Owners of a small self-watering planter refill it by hand, and need to know how much they pour. Design the measure that comes with it.

- It must show 10, 20 and 30 ml, read from outside through the wall, with some room left above the top mark.
- Until the owner plants something, it travels upside down in the empty pot. There its mouth stands on a flat floor, 45 mm across, with a hole about 25 mm wide in the middle.
- In that position it may stand up to 39 mm above the floor, so that it stays below the pot's lifting tabs.
- It is loose, and only its own weight holds it.
- Cold tap water, indoor use, an occasional drop on the floor.
- 50,000 a year, as a giveaway: it must cost very little.

Clear PP shows the water level, survives a drop and costs little. Injection moulding in a simple open-and-shut tool suits the volume.

With a base 33 mm across and a 5° taper, the cup is 38.3 mm high and holds 34 ml to the brim. The taper lets it leave the core easily. The mouth is 40.5 mm across its lip, so it spans the hole in the pot's floor and still fits the 45 mm flat.

The wall is 0.9 mm, and a small lip stiffens the edge. Steps 0.15 mm deep mark the three volumes at 14.2, 24.9 and 34.5 mm above the table. They run only 25° round the cup. Each is deepest at the mark and runs out into the wall 2 mm below it, so it leaves an open-and-shut tool cleanly. A V-groove of that depth would hook 0.14 mm over a ridge in the cavity, and the core keeps the wall from giving way.

Bare marks wouldn't tell the owner what they stand for, so 10, 20 and 30 ml stand beside them, 3 mm high and frosted into the mould 0.03 mm deep. Such a texture needs up to 1.5° of taper for each 0.025 mm of depth, here 1.8°, and the wall has 5°.

It stands on a ring, which raises the floor by 1.4 mm. The gate's pip sits within that height, so its trimmed end does not make the cup rock. Four ribs stand inside, at the foot of the wall, and keep stacked cups from jamming. The walls would wedge when one cup stands 10.3 mm above the other, so the ribs carry it at 12 mm, which leaves 0.15 mm between the walls. They join the wall all the way up, since even a gap of 0.13 mm beside their tops would be a slit too thin to mould.

The model, in CadQuery:

```python
"""Measuring cup."""

import math
import cadquery as cq

CUP_R = 16.5
CUP_H = 38.3
CUP_TAPER = 5
CUP_WALL = 0.9
CUP_FOOT = 1.4
CUP_LIP = 0.4
RIB_TOP = 12  # stacked cups would wedge at 10.3

# Figures beside the ticks, frosted into the mould: height above the wall, width of a stroke, grid of the strokes, angle round the cup
FIGURE_T = 0.03
FIGURE_LINE = 0.5
FIGURE_GRID = 1.25
FIGURE_TURN = -18
STROKES = {
    "0": [(0, 0), (1, 0), (1, 2), (0, 2), (0, 0)],
    "1": [(1, 0), (1, 2)],
    "2": [(0, 2), (1, 2), (1, 1), (0, 1), (0, 0), (1, 0)],
    "3": [(0, 2), (1, 2), (1, 1), (0, 1), (1, 1), (1, 0), (0, 0)],
    "m": [(0, 0), (0, 1), (1, 1), (1, 0), (1, 1), (2, 1), (2, 0)],
    "l": [(0, 0), (0, 2)],
}


def slope(degrees):
    return math.tan(math.radians(degrees))


def rib(length, width, tip, root, draft=0.5):
    """A block along z: length x width at its tip, larger toward its root."""
    more = 2 * abs(root - tip) * slope(draft)
    return (
        cq.Workplane("XY", origin=(0, 0, root))
        .rect(length + more, width + more)
        .workplane(offset=tip - root)
        .rect(length, width)
        .loft(ruled=True)
    )


def cup_level(ml):
    """The height at which the cup holds so much."""
    floor = CUP_FOOT + CUP_WALL
    r = CUP_R - CUP_WALL + floor * slope(CUP_TAPER)
    return floor + ((r ** 3 + 3000 * ml * slope(CUP_TAPER) / math.pi) ** (1 / 3) - r) / slope(CUP_TAPER)


def outer(z):
    return CUP_R + z * slope(CUP_TAPER)


def inside(inset):
    """The solid inside the wall's outer face, inset under it."""
    return cq.Solid.makeCone(outer(0) - inset, outer(CUP_H) - inset, CUP_H)


floor = CUP_FOOT + CUP_WALL

# stacking ribs, which end within the wall all the way up
one_rib = rib(2.4, 0.8, RIB_TOP, floor - 0.3).val()
ribs = (
    cq.Workplane("XY")
    .polarArray(CUP_R - 0.3, 0, 360, 4)
    .eachpoint(lambda loc: one_rib.moved(loc))
    .intersect(inside(CUP_WALL / 2))
)

c, s = math.cos(math.radians(FIGURE_TURN)), math.sin(math.radians(FIGURE_TURN))
strokes = cq.Sketch()
for ml in (10, 20, 30):
    for sign, start in zip(f"{ml}ml", (-4.25, -2, 0.75, 4.25)):
        for (x0, y0), (x1, y1) in zip(STROKES[sign], STROKES[sign][1:]):
            middle = (start + (x0 + x1) / 2 * FIGURE_GRID, cup_level(ml) + ((y0 + y1) / 2 - 1) * FIGURE_GRID)
            strokes = (
                strokes.push([middle])
                .rect(abs(x1 - x0) * FIGURE_GRID + FIGURE_LINE, abs(y1 - y0) * FIGURE_GRID + FIGURE_LINE)
                .reset()
            )
figures = (
    cq.Workplane(cq.Plane(origin=(0, 0, 0), xDir=(-s, c, 0), normal=(c, s, 0)))
    .placeSketch(strokes.clean())
    .extrude(25)
    .cut(inside(CUP_WALL / 2))
    .intersect(inside(-FIGURE_T))
)

# The pip under the gate is as high as the foot, so that the sprue is cut off flush
cup = (
    cq.Workplane("XZ")
    .polyline([
        (0, 0.05), (0.6, 0.05), (0.8, CUP_FOOT - 0.4), (2.4, CUP_FOOT), (CUP_R - 1.3, CUP_FOOT), (CUP_R - 1, 0), (CUP_R - 0.2, 0), (outer(0.3), 0.3), (outer(CUP_H - 1), CUP_H - 1),
        (outer(CUP_H) + CUP_LIP, CUP_H - 1), (outer(CUP_H) + CUP_LIP, CUP_H), (outer(CUP_H) - CUP_WALL, CUP_H), (outer(floor) - CUP_WALL, floor), (0, floor),
    ])
    .close()
    .revolve(360, (0, 0, 0), (0, 1, 0))
    .union(ribs)
    .union(figures)
)

# ticks at each 10 ml: steps that run out 2 below the mark, so that the cavity lets go of them
for z in map(cup_level, (10, 20, 30)):
    tick = (
        cq.Workplane("XZ")
        .polyline([(outer(z) - 0.15, z), (outer(z) - 0.18, z - 2.4), (outer(z) + 0.6, z)])
        .close()
        .revolve(25, (0, 0, 0), (0, 1, 0))
    )
    cup = cup.cut(tick)

result = cup
```
